This is the body of a 1.2 kW servo motor, joining two end shields 132.5 mm apart; all positions run from its front end. It holds a steel stator pack, 98.16 mm across, from 31.5 to 95.5 mm, against 12 N m and sheds about 60 W of winding heat without a fan. The shields enter 6.5 mm deep, with O-rings that stand 0.5 mm proud, the front one in a 97 H7 bore and the rear one in 98 H7, each held by four M5 screws on a 109 mm circle, 9 degrees off the diagonals in front and 13 behind. Four M8 screws with 13 mm heads, on the diagonals of a 130 mm circle, must be reached from behind, within a 110 mm square. On top sits a 38 mm wide connector box, centred at 107 mm, with four M3 screws on 12 x 24 mm, a 10 mm lead hole at 115 mm and an M4 earth screw at 97.5 mm. 20,000 a year.

The outline is the same from end to end, so I extrude it in 6063-T6, which also conducts heat well. A full square would cover the M8 screws. I make a cross with arms 72 mm wide, whose hollow corners leave 3.5 mm beside each screw head. Fine flutes there add a third to the corners' surface, but grooves only 0.9 mm wide add hardly any cooling in still air.

The extruded bore of 95.5 mm leaves stock for boring both seats in one chucking. The change from 97 to 98 mm, at 31.5 mm, makes a 0.5 mm step that stops the stator pack. The pack is shrunk in with 0.16 mm of interference. The largest H7 bore leaves 0.125 mm of it, which holds until about 130 °C. Both mouths open by 0.8 mm in radius to lead O-rings in.

The top is sunk 1 mm over a width of 40 mm, to seat the box, and leaves 5 mm of wall for its threads. The front M5 threads pass within about 1 mm of the flutes, which is the thinnest place. As the flutes hardly cool, they should go from the die, which leaves 1.5 mm there. The coating is masked at bore, ends, threads and earthing faces.

The part in FreeCAD (millimetres):

```python
"""Housing; z = 0 is its front end and y is up. Places named _X count from the motor's mounting face, FLANGE_T ahead of that end."""

import math
import FreeCAD as App
import Part
from FreeCAD import Vector

FRAME = 110
FLANGE_T = 10.5
TIE_PCD, TIE_ANGLE = 109, 54  # the screws that hold the shields to the housing
REAR_TIE_ANGLE = 58
TAP_DRILL = {3: 2.5, 4: 3.3, 5: 4.2, 6: 5}
DRILL_POINT = 140
HOUSING_L = 132.5
ARM_W, NOTCH_R = 72, 8  # the section is a cross; its hollow corners leave room for the mounting bolts
ARM_EDGE = 0.6
FLAT_W, FLAT_SINK = 40, 1
GROOVES = [(28, 6, 3), (33.5, 1.2, 0.8)]  # place from the middle of a face, width, depth
FLUTE_PITCH, FLUTE_R, FLUTES = 1.5, 0.45, 23
STATOR_SEAT_D, FRONT_SEAT_D = 98, 97
TIE_THREAD, TIE_DRILL = 13, 16
RING_LEAD, RING_LEAD_L = 0.8, 1.6  # the lead-in is wider than the O-ring stands proud
LEAD_HOLE_X, LEAD_HOLE_D = 125.5, 10
EARTH_X = 108
FLAT_HEIGHT = FRAME / 2 - FLAT_SINK
BOX_X = 117.5
BOX_SCREWS = (12, 24)  # along and across the motor
STACK_X = 42

ORIGIN, Z_AXIS = Vector(0, 0, 0), Vector(0, 0, 1)


def slope(height, degrees):
    return height * math.tan(math.radians(degrees))


def polar(radius, degrees):
    return radius * math.cos(math.radians(degrees)), radius * math.sin(math.radians(degrees))


def outline(points):
    """A closed outline with square corners; the third number at a corner is its radius."""
    corners = [Vector(x, y, 0) for x, y, radius in points]
    arcs = []
    for i, corner in enumerate(corners):
        radius = points[i][2]
        back = (corners[i - 1] - corner).normalize()
        ahead = (corners[(i + 1) % len(corners)] - corner).normalize()
        middle = corner + (back + ahead) * (radius * (1 - math.sqrt(0.5)))
        arcs.append((corner + back * radius, middle, corner + ahead * radius))
    edges = []
    for i, arc in enumerate(arcs):
        edges.append(Part.LineSegment(arcs[i - 1][2], arc[0]).toShape())
        edges.append(Part.Arc(*arc).toShape())
    return Part.Face(Part.Wire(edges))


def revolved(points):
    """The solid of a half section, given as radius and height."""
    corners = [Vector(r, 0, z) for r, z in points]
    return Part.Face(Part.makePolygon(corners + corners[:1])).revolve(ORIGIN, Z_AXIS, 360)


def tapped_hole(size, thread, drilled):
    """A blind tapped hole from z = 0 down, with the drill's point."""
    core = TAP_DRILL[size] / 2
    return revolved([(0, 0), (size / 2, 0), (size / 2, -thread), (core, -thread), (core, -drilled),
                     (0, -drilled - slope(core, 90 - DRILL_POINT / 2))])


def cross_section():
    """The outline that housing and rear shield share."""
    a, w = FRAME / 2, ARM_W / 2
    return outline([(a, -w, ARM_EDGE), (a, w, ARM_EDGE), (w, w, NOTCH_R),
                    (w, a, ARM_EDGE), (-w, a, ARM_EDGE), (-w, w, NOTCH_R),
                    (-a, w, ARM_EDGE), (-a, -w, ARM_EDGE), (-w, -w, NOTCH_R),
                    (-w, -a, ARM_EDGE), (w, -a, ARM_EDGE), (w, -w, NOTCH_R)])


HOUSING_BORE = [(STATOR_SEAT_D / 2 + RING_LEAD, HOUSING_L), (STATOR_SEAT_D / 2, HOUSING_L - RING_LEAD_L), (STATOR_SEAT_D / 2, STACK_X - FLANGE_T),
                (FRONT_SEAT_D / 2, STACK_X - FLANGE_T), (FRONT_SEAT_D / 2, RING_LEAD_L), (FRONT_SEAT_D / 2 + RING_LEAD, 0)]


def flute_centres():
    """The fine flutes of one hollow corner, evenly spaced along its two walls and its round."""
    centre, half_arc = ARM_W / 2 + NOTCH_R, NOTCH_R * math.pi / 4
    for k in range(FLUTES):
        run = (k - (FLUTES - 1) / 2) * FLUTE_PITCH
        x, y = polar(NOTCH_R, 225 + math.degrees(min(abs(run), half_arc) / NOTCH_R))
        spot = centre + x + max(abs(run) - half_arc, 0), centre + y
        yield spot if run > 0 else spot[::-1]


def housing_section():
    # what is cut from the +x face and the corner next to it
    cuts = [Part.makePlane(2 * FLAT_SINK, FLAT_W, Vector(FRAME / 2 - FLAT_SINK, -FLAT_W / 2, 0))]
    for place, width, depth in GROOVES:
        radius = min(depth / 2, width / 3, 1)
        x1, x2 = FRAME / 2 - depth, FRAME / 2 + depth
        for y in (place, -place):
            y1, y2 = y - width / 2, y + width / 2
            cuts.append(outline([(x1, y1, radius), (x2, y1, radius), (x2, y2, radius), (x1, y2, radius)]))
    flute = Part.Face(Part.Wire(Part.makeCircle(FLUTE_R)))
    flute.rotate(ORIGIN, Z_AXIS, 45)  # the circle's seam lies in the open corner
    for x, y in flute_centres():
        cuts.append(flute.translated(Vector(x, y, 0)))
    section = cross_section().cut([c.rotated(ORIGIN, Z_AXIS, 90 * k) for k in range(4) for c in cuts])
    return section.Faces[0]


housing = housing_section().extrude(Vector(0, 0, HOUSING_L))
housing = housing.cut(revolved([(0, HOUSING_L), *HOUSING_BORE, (0, 0)]))

holes = []
rear_tie = tapped_hole(5, TIE_THREAD, TIE_DRILL)
front_tie = rear_tie.rotated(ORIGIN, Vector(1, 0, 0), 180)
for k in range(4):
    x, y = polar(TIE_PCD / 2, TIE_ANGLE + 90 * k)
    holes.append(front_tie.translated(Vector(x, y, 0)))
    x, y = polar(TIE_PCD / 2, REAR_TIE_ANGLE + 90 * k)
    holes.append(rear_tie.translated(Vector(x, y, HOUSING_L)))

# under the connector box
box_holes = [(LEAD_HOLE_X, 0, LEAD_HOLE_D), (EARTH_X, 0, 4)]
for i in (-1, 1):
    for j in (-1, 1):
        box_holes.append((BOX_X + i * BOX_SCREWS[0] / 2, j * BOX_SCREWS[1] / 2, 3))
for along, across, diameter in box_holes:
    holes.append(Part.makeCylinder(diameter / 2, FLAT_HEIGHT / 2, Vector(across, FLAT_HEIGHT, along - FLANGE_T), Vector(0, -1, 0)))

housing = housing.cut(holes)

result = housing
Part.show(result)
```
